The electronics of a firefighting robot are reached through an opening in its steel front deck. Design the cover.

- Opening: 260 × 260 mm with 12 mm corners, in the middle of a flat area of 306 × 306 mm.
- Eight M5 threads in the deck, at the corners and side middles of a 280 mm square centred on the opening.
- Seal: a sponge frame 20 mm wide round the opening, 3 mm thick, held at 2 mm by a 10 mm spacer at each screw. Protection to IP55.
- The cover also carries the radio's aerial in its middle: 80 mm base, 12 mm threaded stud with a nut below. The aerial needs a free view all round.
- It is opened with a hand tool and lifted by one person.
- Six a year.

A flat plate is enough. The spacers set the sponge's squeeze, so the cover only has to stay straight over the 140 mm between screws. I laser cut it from 2 mm mild steel, break all its edges by 0.2 to 0.5 mm (not drawn), because a bare hand lifts it by them, and then coat it; at six a year a pressed rim would need a tool that never pays.

It is 300 mm square with 10 mm corners. That covers the whole 20 mm sponge frame and leaves 3 mm to the edge of the flat area. The eight 5.5 mm holes lie on the middle line of the sponge, 10 mm from the edge.

Steel screens radio, so the aerial belongs on top. Its stud passes through a 12.4 mm hole in the centre. The plate weighs 300 × 300 × 2 mm × 7.85 g/cm³ = 1.4 kg, easy to lift with one hand.

CAD program (FreeCAD, mm):

```python
"""Hatch."""

import FreeCAD as App
import Part
from FreeCAD import Vector

CLEAR = {3: 3.4, 4: 4.5, 5: 5.5, 6: 6.6, 8: 9, 10: 11}
SHELL_T = 2
HATCH_OPENING = 260
HATCH_LAP = 20
AERIAL_STUD = 12
HATCH_SCREWS = [(a * (HATCH_OPENING + HATCH_LAP) / 2, b * (HATCH_OPENING + HATCH_LAP) / 2) for a in (-1, 0, 1) for b in (-1, 0, 1) if a or b]

side = HATCH_OPENING + 2 * HATCH_LAP
hatch = Part.makeBox(side, side, SHELL_T, Vector(-side / 2, -side / 2, 0))
corners = [e for e in hatch.Edges if abs(e.CenterOfMass.z - SHELL_T / 2) < 1e-6]
hatch = hatch.makeFillet(HATCH_LAP / 2, corners)

holes = [Part.makeCylinder(AERIAL_STUD / 2 + 0.2, SHELL_T + 2, Vector(0, 0, -1))]
for x, y in HATCH_SCREWS:
    holes.append(Part.makeCylinder(CLEAR[5] / 2, SHELL_T + 2, Vector(x, y, -1)))

result = hatch.cut(holes)
Part.show(result)
```
